- Link in a camera gimbal, from the pan drive down to the roll drive behind the camera.
- Datum: centre of the pan drive's output face, z down along the pan axis, x to the rear.
- Pan output: 40 mm across, with a 12 mm pilot 1.5 mm high and three M2.5 screws on a 21 mm circle, one at -x.
- Roll drive: 40 mm across; its back is at x = 66 and its axis at z = 52. Three M2.5 screws from behind on a 34 mm circle, one at the bottom, and one for a stop post 24 mm above the axis.
- Three 2.4 mm leads come down the pan axis and run to the roll drive's back. Two enter on its axis; one ends in a plug, 4.6 x 6.4 mm, 10.3 mm above it.
- A fixed 3 mm pin, 24 mm in front of the pan axis, reaches 2.5 mm past the output face. It must stop the link just beyond 150 degrees each way.
- Load: 0.46 kg near the pan axis, at 2.5 g.
- 60 a year.

Two drives at right angles need an angle piece. At this volume that is a laser-cut blank with one bend, in 5052-H32, which takes a 4 mm inside radius without cracking.

The sheet is 3 mm thick and 24 mm wide. The load of 11.3 N acts about 67 mm from the upright leg, 0.76 N m. The weakest place is the bend, where a 9 mm window for the leads leaves 15 mm: 760 / 22.5 mm³ = 34 MPa.

Through that window the leads pass from inside the angle to the roll drive's back. There a 9 mm hole on the axis takes a rubber eye, and a window of 5.4 x 7.2 mm lets the plug in. The screws are countersunk on the faces that the leads cross.

The pan stop needs no extra piece. The foot's disc has 20 mm radius, so the pin runs free round it, and small notches in the leg's flanks catch the pin about 3 degrees past the range.

The model, in CadQuery:

```python
"""Drop arm."""

import math
import cadquery as cq

M25_CLEAR = 2.9
M25_SINK = 5.7  # head of ISO 10642 M2.5
DRIVE_D = 40
DRIVE_H = 23
FIXED_BOLTS, OUTPUT_BOLTS, BOLT_START = 34, 21, 60
DRIVE_PILOT_D = 12
ENCODER_R = 10.3
PLUG_WINDOW = (5.4, 7.2)
SHAFT_GROMMET = (7, 9, 11)
LINK_T, LINK_BEND, LINK_W, LINK_WINDOW = 3, 4, 24, 9
PAN_DROP = 52
ROLL_BACK = 43
PAN_RANGE = (-150, 150)
STOP_R = 24
STOP_SLOT = 4
OVERTRAVEL = 2
PAN_REACH = ROLL_BACK + DRIVE_H + LINK_T


def sin(a):
    return math.sin(math.radians(a))


def cos(a):
    return math.cos(math.radians(a))


def polar(r, a):
    return r * cos(a), r * sin(a)


FIXED_SCREWS = [polar(FIXED_BOLTS / 2, BOLT_START + 120 * k) for k in range(3)]
OUTPUT_SCREWS = [polar(OUTPUT_BOLTS / 2, BOLT_START + 120 * k) for k in range(3)]
BEND_OUT = LINK_T + LINK_BEND


def stop_track(start, end):
    """The round-ended slot that the stop post's tip runs in."""
    inner, outer = STOP_R - STOP_SLOT / 2, STOP_R + STOP_SLOT / 2
    middle = (start + end) / 2

    def tip(a, side):
        x, y = polar(STOP_R, a)
        dx, dy = polar(STOP_SLOT / 2, a + side * 90)
        return x + dx, y + dy

    return (
        cq.Workplane("XY")
        .moveTo(*polar(outer, start))
        .threePointArc(polar(outer, middle), polar(outer, end))
        .threePointArc(tip(end, 1), polar(inner, end))
        .threePointArc(polar(inner, middle), polar(inner, start))
        .threePointArc(tip(start, -1), polar(outer, start))
        .close()
        .extrude(LINK_T)
    )


def link_foot(reach, stop):
    """The leg of a link that is screwed to a bell at the origin, out to its bend along +X. stop: the angles between which the post's tip runs."""
    start, end = stop[0] - OVERTRAVEL, stop[1] + OVERTRAVEL
    length = reach - BEND_OUT
    return (
        cq.Workplane("XY")
        .circle(DRIVE_D / 2)
        .extrude(LINK_T)
        .moveTo(length / 2, 0)
        .rect(length, LINK_W)
        .extrude(LINK_T)
        .cut(stop_track(start, end))
    )


def link_wing(reach, rise):
    """The leg of a link that carries the next drive, rise along +X from the foot's outer face."""
    plane = wing_plane(reach)
    plug = (
        cq.Workplane(plane)
        .moveTo(rise - ENCODER_R, 0)
        .rect(*PLUG_WINDOW)
        .extrude(LINK_T)
        .edges("|X")
        .fillet(0.6)
    )
    return (
        cq.Workplane(plane)
        .moveTo((BEND_OUT + rise) / 2, 0)
        .rect(rise - BEND_OUT, LINK_W)
        .extrude(LINK_T)
        .moveTo(rise, 0)
        .circle(DRIVE_D / 2)
        .extrude(LINK_T)
        .edges("|X")
        .filter(lambda e: abs(abs(e.Center().y) - LINK_W / 2) < 0.01 and e.Center().z > BEND_OUT + 1)
        .fillet(8)
        .moveTo(BEND_OUT, 0)
        .circle(LINK_WINDOW / 2)
        .cutBlind(LINK_T)
        .moveTo(rise, 0)
        .circle(SHAFT_GROMMET[1] / 2)
        .cutBlind(LINK_T)
        .cut(plug)
    )


def wing_plane(reach):
    """The outer face of a link's wing: the wing's X rises along the link's Z, and the normal points inward."""
    return cq.Plane(origin=(reach, 0, 0), xDir=(0, 0, 1), normal=(-1, 0, 0))


def link_bend(reach):
    """The quarter turn between a link's foot and its wing."""
    x = reach - BEND_OUT
    return (
        cq.Workplane("XZ")
        .moveTo(x, 0)
        .threePointArc((x + BEND_OUT * cos(45), BEND_OUT - BEND_OUT * sin(45)), (reach, BEND_OUT))
        .lineTo(x + LINK_BEND, BEND_OUT)
        .threePointArc((x + LINK_BEND * cos(45), BEND_OUT - LINK_BEND * sin(45)), (x, LINK_T))
        .close()
        .extrude(LINK_W / 2, both=True)
    )


def wing_screws(rise):
    """Three for the drive, and one for its stop post."""
    return [(rise - x, y) for x, y in (*FIXED_SCREWS, (STOP_R, 0))]


PAN_STOP = (180 + PAN_RANGE[0], 180 + PAN_RANGE[1])
reach = PAN_REACH
rise = PAN_DROP
foot = link_foot(reach, PAN_STOP)
wing = link_wing(reach, rise)

window = (
    cq.Workplane("XY", origin=(reach - BEND_OUT, 0, 0))
    .circle(LINK_WINDOW / 2)
    .extrude(LINK_T)
    .union(
        cq.Workplane("XY", origin=(reach - BEND_OUT, 0, 0))
        .box(BEND_OUT, LINK_WINDOW, BEND_OUT, centered=(False, True, False))
    )
)

part = foot.union(link_bend(reach)).union(wing).cut(window)
part = (
    part.copyWorkplane(cq.Workplane("XY", origin=(0, 0, LINK_T)))
    .pushPoints([(0, 0)])
    .hole(DRIVE_PILOT_D, LINK_T)
    .pushPoints(OUTPUT_SCREWS)
    .cskHole(M25_CLEAR, M25_SINK, 90, LINK_T)
)
part = (
    part.copyWorkplane(cq.Workplane(cq.Plane(origin=(reach, 0, 0), xDir=(0, 0, 1), normal=(1, 0, 0))))
    .pushPoints(wing_screws(rise))
    .cskHole(M25_CLEAR, M25_SINK, 90, LINK_T)
)

result = part
```
